The front half of a folding knife's handle closes the blade space and takes half of the blade's stop load, about 275 N. All positions are in mm from the pivot axis, with the butt toward −x. A 22.47 mm tube passes through and ends 5.4 above the inner face, flush with a ring nut 33 across and 2.5 thick. Three posts bear on the inner face with spigots 1.1 long: 3.15 across at (−93, −11) and (−71.6, −12.9), and 3.27 at (−13, −13.9), which takes the load. Flush M2 screws, 4 long with 4.4 mm heads, enter them from outside. Shut, the edge follows a 100 mm radius about (−44, 88.8) to a tip at (−89.5, −0.2) and must be covered. A 6 mm thumb stud at (−23.7, 10.5) must stay clear, and there the thumb also reaches a lock bar behind this plate. The knife is used in rain and mud; 20,000 a year.

Tube end and nut fix the thickness at 5.4 − 2.5 = 2.9 mm. The outline, bevel and slots suit die-casting in aluminium A380, with 3 degrees of draft on rim and slots. Casting alone would not place the loaded post well enough, so the 22.5 mm pivot bore and the three 3.3 mm sockets are machined in one set-up.

The sockets are 1.3 mm deep for 1.1 mm spigots, so the posts bear on their shoulders. The screws then reach 2.2 mm into the posts. At the loaded spigot the bearing stress is 275 / (3.27 × 1.1) = 76 MPa.

A hollow in the belly clears the thumb stud by about 0.5 mm and lets the thumb in to the lock bar. Three short and three long slots, 3.8 mm wide at 44 degrees, take out about 3 g and let dirt out. Their outer edges are chamfered 0.3 mm for the hand.

The part in CadQuery (millimetres):

```python
"""Front scale."""

from math import cos, radians, sin
import cadquery as cq


def polar(r, angle, about=(0, 0)):
    return about[0] + r * cos(radians(angle)), about[1] + r * sin(radians(angle))


scale_t, scale_bevel, bevel_end, corner_r = 2.9, 1.2, -2.5, 2
draft = 3  # on the rim and the slots
nose_r, nose_arc = 17, (-45, 142)
back_arc = [(-97.5, -14.4), (-28, -18.7), (-4, -18.2)]
belly_arc = [(-90.3, 2.7), (-55.5, 8.8), (-36, 7)]
butt_crown = (-95, -4.4)
slot_w, slot_lip, slot_count, slot_pitch, slot_angle = 3.8, 0.3, 3, 10.3, 44
short_slots = (-86.5, -2.8), 8.5  # middle of the first, and length between centres
long_slots = (-47, -6.7), 18.5
pivot_d = 22.5
standoff_at = [(-93, -11), (-71.6, -12.9)]
stop_r = 19
stop_angle = 227
socket_d = 3.3
socket_depth = 1.3
screw_hole = 2.2
head_d = 4.4
stop_at = polar(stop_r, stop_angle)
posts = [*standoff_at, stop_at]


def scale_blank(rows):
    """A scale's body, inner face on z = 0, with the given rows of slots."""
    nose = [polar(nose_r, a) for a in (nose_arc[0], 90, nose_arc[1])]
    outline = (
        cq.Workplane("XY")
        .moveTo(*nose[2])
        .threePointArc(nose[1], nose[0])
        .tangentArcPoint(back_arc[2], relative=False)
        .threePointArc(back_arc[1], back_arc[0])
        .threePointArc(butt_crown, belly_arc[0])
        .threePointArc(belly_arc[1], belly_arc[2])
        .tangentArcPoint(nose[2], relative=False)
        .close()
    )
    back, belly, hollow = [
        cq.selectors.NearestToPointSelector((x, y, 0))
        for x, y in (back_arc[0], belly_arc[0], nose[2])
    ]
    plan = cq.Sketch().face(outline.val()).vertices(back + belly + hollow).fillet(corner_r)
    plate = cq.Workplane("XY").placeSketch(plan).extrude(scale_t, taper=draft)
    blank = plate.faces(">Z").edges().chamfer(scale_bevel)

    # The bevel ends in a facet beside the ring
    ring_side = (
        cq.Workplane("XZ")
        .polyline([
            (bevel_end - 2 * scale_t, -scale_t),
            (2 * nose_r, -scale_t),
            (2 * nose_r, 2 * scale_t),
            (bevel_end + scale_t, 2 * scale_t),
        ])
        .close()
        .extrude(2 * nose_r, both=True)
    )
    seat = cq.Workplane(obj=cq.Solid.makeCone(nose_r + scale_t, nose_r, scale_t))
    blank = blank.union(plate.intersect(ring_side)).union(plate.intersect(seat))

    for (x, y), length in rows:
        slots = (
            cq.Workplane("XY")
            .pushPoints([(x + i * slot_pitch, y) for i in range(slot_count)])
            .slot2D(length + slot_w, slot_w, slot_angle)
            .extrude(scale_t, taper=-draft)
        )
        blank = blank.cut(slots)
    lips = [e for w in blank.faces(">Z").val().innerWires() for e in w.Edges()]
    return blank.newObject(lips).chamfer(slot_lip)


front = (
    scale_blank([short_slots, long_slots])
    .copyWorkplane(cq.Workplane("XY", origin=(0, 0, scale_t)))
    .pushPoints([(0, 0)])
    .hole(pivot_d)
    .pushPoints(posts)
    .cskHole(screw_hole, head_d, 90)
    .copyWorkplane(cq.Workplane("XY"))
    .pushPoints(posts)
    .circle(socket_d / 2)
    .cutBlind(socket_depth)
)

result = front
```
